We need a small connecting piece between a drive ram and a dosing plunger: it passes the ram's push to the plunger and lets a coupling nut draw the plunger back.

Datum z = 0 is the shoulder of the plunger's 13 mm stem. An M8 stud, 13 mm long, stands above it. The ram's flat end, 21.6 mm across, presses at z = 14. The coupling nut surrounds the piece with a 22.5 mm round room; its floor is level with z = 0 and has a 14.5 mm hole for the stem.

Push comes at every charge, 7.4 kN as a rule and 14.7 kN at peak. Before the nut is tightened, the stem must be free to move 0.75 mm sideways in any direction. The piece is screwed on by hand tool from above, with the nut already over the stem. The loose nut then rests 28 mm lower, on the plunger's 25 mm body, and its rim stands only 2 mm above z = 0. 300 a year.

A plain hexagon does this job: it gives a spanner its grip, and hexagon bar needs no milling. I saw it from 18 mm bar, drill and tap it M8 right through on the lathe, and blacken it.

The length is 14 mm, to fill the space between stem and ram. The stud then ends 1 mm below the top, so the ram presses on the head and never on the stud.

The stem's shoulder bears on a ring between 8 and 13 mm: 14.7 kN / 82 mm² = 178 MPa. The load pulses with every charge, so the bar is 42CrMo4, bought hardened and tempered.

Over its corners the head measures 20.8 mm, which leaves 0.86 mm all round in the nut, more than the 0.75 mm asked for. Its turned end face is 17.6 mm across, so it still overlaps the 14.5 mm hole by 0.8 mm when the stem lies fully to one side.

CAD program (CadQuery, mm):

```python
"""Thrust head."""

from math import cos, radians
import cadquery as cq

RAM_Z = 429
COUPLING_Z = 409
COUPLING_FLOOR = 6
HEAD_Z, HEAD_AF, STUD_D = COUPLING_Z + COUPLING_FLOOR, 18, 8  # thrust head
HEAD_L = RAM_Z - HEAD_Z


def hexagon_ends(af, length):
    """Turns the corners off both ends of a hexagon bar."""
    return (
        cq.Workplane("XY")
        .circle(af * 1.2 / 2)
        .extrude(length)
        .edges("%CIRCLE")
        .chamfer(af * 0.1 + 0.2)
    )


head = (
    cq.Workplane("XY")
    .polygon(6, HEAD_AF / cos(radians(30)))
    .extrude(HEAD_L)
    .intersect(hexagon_ends(HEAD_AF, HEAD_L))
    .faces(">Z")
    .workplane(origin=(0, 0, HEAD_L))
    .hole(STUD_D)
)

result = head
```
